We need the upper half of a clamp that joins a camera to the lifting head of an inspection crawler. All sizes are from the camera's axis. The camera is a cylinder 80 mm in diameter, and the lower clamp half pulls up with M5 screws 52 mm to each side, its faces 0.5 mm below the axis. Side plates stand 60 mm to the left and right, each with M5 screws 22 and 42 mm up. In front, a lamp bracket takes M4 screws 12 mm either side and 46.5 mm up; the whole crawler is also hoisted by that bracket, on a hook that pulls up with 450 N. The hook's eye is screwed to the bracket's back and stands on top of our part, 24 mm to either side of the middle and 12.7 mm deep. The customer may fit 3 kg of sensors on top. It gets wet, and 25 are built a year.

The saddle is a bridge between the side plates, so it is one block of 6061, 120 mm wide and 28 mm long, milled and anodised. At 25 a year a casting would still need the bore, faces and threads machined.

Its lower faces stop 0.5 mm above the axis. With the other half that makes a 1 mm gap, so the screws grip the camera before the halves meet.

The top is at 52 mm, 12 mm over the bore. The bracket's M4 threads need this: at 46.5 mm they have about 6 mm of metal toward the bore and 3.5 mm above. In shear the hook load is 450 / (2 × 8.8) = 26 MPa on the two screws. Two M5 threads in the top, 36 mm out where the block is deep, carry the sensors, and two M4 threads in the rear take small accessories.

The part in OpenSCAD (millimetres):

```openscad
// Camera saddle. X runs to the right and Y up, both from the camera's axis; Z runs to the rear from the front face.

$fn = 96;
eps = 0.01;

PITCH = [[4, 0.7], [5, 0.8]];
SIDES = [-1, 1];

CAMERA_D = 80;
SIDE_X = 60;
SADDLE_L = 28;
SADDLE_TOP = 52;
SADDLE_SCREWS = [22, 42];
STRAP_SCREW_X = 52;
CLAMP_GAP = 0.5;
YOKE_SCREW_X = 12;
YOKE_SCREW_Y = 46.5;
SADDLE_MOUNT_X = 36;
SADDLE_BLANK_X = 36;
SADDLE_BLANK_Y = 31;


// Tapped hole from the origin along +Z, with its tap drill going deeper.
module tap(d, depth) {
    pitch = lookup(d, PITCH);
    translate([0, 0, -eps]) {
        cylinder(d = d, h = depth + eps);
        cylinder(d = d - pitch, h = depth + 1.6 * pitch + eps);
    }
}


module saddle_holes() {
    for (s = SIDES) {
        // strap
        translate([s * STRAP_SCREW_X, CLAMP_GAP, SADDLE_L / 2])
            rotate([-90, 0, 0]) tap(5, 11);

        // yoke
        translate([s * YOKE_SCREW_X, YOKE_SCREW_Y, 0])
            tap(4, 9);

        // mounts
        translate([s * SADDLE_MOUNT_X, SADDLE_TOP, SADDLE_L / 4])
            rotate([90, 0, 0]) tap(5, 9.5);

        // blanks
        translate([s * SADDLE_BLANK_X, SADDLE_BLANK_Y, SADDLE_L])
            rotate([180, 0, 0]) tap(4, 7.2);

        // sides
        for (y = SADDLE_SCREWS)
            translate([s * SIDE_X, y, SADDLE_L / 2])
                rotate([0, -s * 90, 0]) tap(5, 9);
    }
}


module saddle_outline() {
    difference() {
        translate([-SIDE_X, CLAMP_GAP])
            square([2 * SIDE_X, SADDLE_TOP - CLAMP_GAP]);
        circle(d = CAMERA_D, $fn = 360);
    }
}


difference() {
    linear_extrude(SADDLE_L) saddle_outline();
    saddle_holes();
}
```
